- Moving half of the hinge on which an antenna tray tips up; two ears to a hinge, two hinges to a tray.
- Datum: the hinge axis; x forward, z up, with the tray level.
- The ear turns on a 10 mm steel sleeve, by hand, through 60 degrees.
- Tray: folded 2 mm steel, its front wall's outer face at x = -15 mm, from z = 6 to 48 mm. The wall's lower edge is a bend.
- Fixed ears stand beside it with 1 mm of clearance.
- Load: 100 N on one ear in any direction, from jolts or a careless hand; the tray weighs about 4 kg with its antenna.
- Rain and dust, no lubrication.
- Number needed: 8,000 a year.

Loads are small here, and sideways is the weak direction of a flat ear. I let it meet the tray's wall over 28 mm, from z = 12 to 40 mm, which starts above the bend so that it lies on flat metal. The hinge axis lies below the seam, so 100 N sideways there bends the ear hardest across a slant that starts at the seam's lower end, 19.2 mm from the axis. The ear is 22 mm wide on that slant and 3 mm thick, which gives 100 x 19.2 / 33 mm³ = 58 MPa. S235 is plenty.

The long seam matters for the tray too: it spreads the pull over most of a 2 mm wall that would dent under a short one.

Round the axis the ear has a 10 mm radius and a 10.5 mm hole. The half millimetre over the sleeve keeps it turning with a coat of paint nearby, some dust and no grease. From the eye the outline tapers up to 6 mm at the top of the seam, since the load fades there. It is cut flat by laser, and tumbling takes the sharp edges off.

The model, in CadQuery:

```python
"""Tray ear, drawn flat about the hinge axis: x is forward, y is up (the datum's z), and the thickness runs along z."""

import math
import cadquery as cq

PIVOT_SLEEVE = 10
SLEEVE_PLAY = 0.5
BOX_Y = -700
TRAY = (374, 314, 42)
TRAY_Z = 1279
PIVOT_Y = -872
PIVOT_Z = 1273
EAR_T = 3
EAR_R = 10


def lug(corners, radius, hole, t):
    """A flat eye about the origin whose body reaches through the corners."""
    return (
        cq.Workplane("XY")
        .moveTo(radius, 0)
        .polyline([*corners, (-radius, 0)], includeCurrent=True)
        .threePointArc((0, -math.copysign(radius, corners[0][1])), (radius, 0))
        .close()
        .extrude(t / 2, both=True)
        .edges("|Z")
        .filter(lambda e: abs(e.Center().y) > radius)
        .fillet(t / 2)
        .faces(">Z")
        .workplane(origin=(0, 0, 0))
        .hole(hole)
    )


wall, low = BOX_Y - TRAY[1] / 2 - PIVOT_Y, TRAY_Z - PIVOT_Z

result = lug([(EAR_R, EAR_R + 1), (6 - wall, low + 36), (-wall, low + 36), (-wall, low + 6)], EAR_R, PIVOT_SLEEVE + SLEEVE_PLAY, EAR_T)
```
